Holder for a position switch on the side of a round pneumatic gripper. Heights z run forwards from the gripper's mounting face.

- Switch: inductive, 4 mm across, smooth, parallel to the gripper's axis and 30 mm from it. It looks forwards, and its face is set between z = 20.2 and 21.1. The cable leaves to the rear.
- Seat on the gripper: a flat 25 mm from the axis, in front of z = 8.6, with two M2 threads at z = 14.4, 4.3 mm to each side of the middle, 4 mm deep. Behind z = 10 a trench goes down to 24.2 mm. Seen from outside with the front up, it is open to the left for a key, and its right wall stands 4.5 mm from the middle.
- Moving parts pass in front, from z = 20.6 at one bracket and 21.5 at the other.
- Nothing beyond 42 mm from the axis or behind z = 3.
- The switch must slide for setting, then be clamped without damage, with the bracket in place.
- No load but cable pull; oil film. 3,000 a year.

Clamping all round is kinder to a thin switch than a screw against its side, so the bracket ends in a slit eye. It is milled from 7075 bar in four set-ups, slit last, and anodised black.

A block 14 mm wide sits on the flat from z = 8.6 to 20.2, which leaves 0.4 mm to the moving parts. Two M2 × 10 screws in counterbores hold it, with 3.2 mm of thread in the gripper.

The eye reaches back to z = 3.1 and is 7.6 mm wide, with 0.8 mm of metal over the 4 mm bore. A 0.6 mm relief cut frees one leg and the crown from the block, so an M2 screw across the 0.4 mm slit can close the eye. The screw lies in the trench's open side, where a key reaches it.

The thin crown is the weak spot. With the slit pulled shut and no switch in, it reaches an estimated 320 MPa, still to be tested. The clamp screw gets 0.1 N m at most.

The model, in FreeCAD:

```python
"""Switch bracket."""

import math
import FreeCAD as App
import Part
from FreeCAD import Vector

LEAD = 0.3                      # lead-in of the switch's bore
CLEAR = {2: 2.2, 2.5: 2.7, 3: 3.4, 4: 4.3}
SEAT_X, BRACKET_TOP, BRACKET_W = 25, 35, 14
BRACKET_REAR, BRACKET_FRONT = 8.6, 20.2
SADDLE_D, SADDLE_DEPTH = 16, 0.7
SWITCH_D, SWITCH_X = 4, 30
EYE_W, EYE_REAR, CROWN_R = 7.6, 3.1, 2.8
EYE_FOOT = 24.4
SLIT = 0.4
RELIEF, RELIEF_Y = 0.6, 2.4     # parts one leg and the whole crown from the block: with the slit shut, it bends to 320 MPa
CLAMP_X, CLAMP_Z = 26.5, 5.5    # the clamp screw's head lies on the trench's open side
BRACKET_THREAD, BRACKET_CBORE_D = 2, 4.1        # the clamp screw is M2 too, tightened to 0.1 N m at most
BRACKET_SCREW_Y = 4.3
BRACKET_SCREW_SEAT = 31.8
BRACKET_SCREW_Z = (BRACKET_REAR + BRACKET_FRONT) / 2

X, Y, Z = Vector(1, 0, 0), Vector(0, 1, 0), Vector(0, 0, 1)

EYE_EAVES = SWITCH_X + CROWN_R * math.sqrt(2) - EYE_W / 2
CROWN_Y = CROWN_R / math.sqrt(2)        # where the crown's arc meets the slopes
EYE_OUTLINE = [
    Vector(SWITCH_X + CROWN_Y, CROWN_Y, EYE_REAR),
    Vector(EYE_EAVES, EYE_W / 2, EYE_REAR),
    Vector(EYE_FOOT, EYE_W / 2, EYE_REAR),
    Vector(EYE_FOOT, -EYE_W / 2, EYE_REAR),
    Vector(EYE_EAVES, -EYE_W / 2, EYE_REAR),
    Vector(SWITCH_X + CROWN_Y, -CROWN_Y, EYE_REAR),
]
CLAMP_SCREW = Vector(CLAMP_X, -EYE_W / 2, CLAMP_Z)

bracket = Part.makeBox(BRACKET_TOP - SEAT_X, BRACKET_W, BRACKET_FRONT - BRACKET_REAR,
                       Vector(SEAT_X, -BRACKET_W / 2, BRACKET_REAR))
crown = Part.Arc(EYE_OUTLINE[-1], Vector(SWITCH_X + CROWN_R, 0, EYE_REAR), EYE_OUTLINE[0]).toShape()
outline = Part.Wire(Part.makePolygon(EYE_OUTLINE).Edges + [crown])
eye = Part.Face(outline).extrude(Vector(0, 0, BRACKET_REAR - EYE_REAR))
bracket = bracket.fuse(eye).removeSplitter()
saddle_x = BRACKET_TOP - SADDLE_DEPTH + SADDLE_D / 2
bracket = bracket.cut(Part.makeCylinder(SADDLE_D / 2, BRACKET_W, Vector(saddle_x, -BRACKET_W / 2, BRACKET_SCREW_Z), Y))

# Bore for the switch, slit along it, and the relief that frees one leg
bore = Vector(SWITCH_X, 0, EYE_REAR)
bracket = bracket.cut(Part.makeCylinder(SWITCH_D / 2, BRACKET_FRONT, bore, Z))
bracket = bracket.cut(Part.makeCone(SWITCH_D / 2 + LEAD, SWITCH_D / 2, LEAD, bore, Z))
bracket = bracket.cut(Part.makeBox(SWITCH_X, SLIT, BRACKET_FRONT, Vector(0, -SLIT / 2, 0)))
bracket = bracket.cut(Part.makeBox(SWITCH_X, BRACKET_W, RELIEF,
                                   Vector(SWITCH_X / 2, RELIEF_Y - BRACKET_W, BRACKET_REAR - RELIEF)))

# Clamp screw: clearance in the free leg, M2 in the other
bracket = bracket.cut(Part.makeCylinder(CLEAR[BRACKET_THREAD] / 2, EYE_W / 2, CLAMP_SCREW, Y))
bracket = bracket.cut(Part.makeCylinder(BRACKET_THREAD / 2, EYE_W, CLAMP_SCREW, Y))

for side in (-1, 1):
    y = side * BRACKET_SCREW_Y
    bracket = bracket.cut(Part.makeCylinder(CLEAR[BRACKET_THREAD] / 2, BRACKET_TOP - SEAT_X,
                                            Vector(SEAT_X, y, BRACKET_SCREW_Z), X))
    bracket = bracket.cut(Part.makeCylinder(BRACKET_CBORE_D / 2, BRACKET_TOP - BRACKET_SCREW_SEAT,
                                            Vector(BRACKET_SCREW_SEAT, y, BRACKET_SCREW_Z), X))

result = bracket.removeSplitter()
Part.show(result)
```
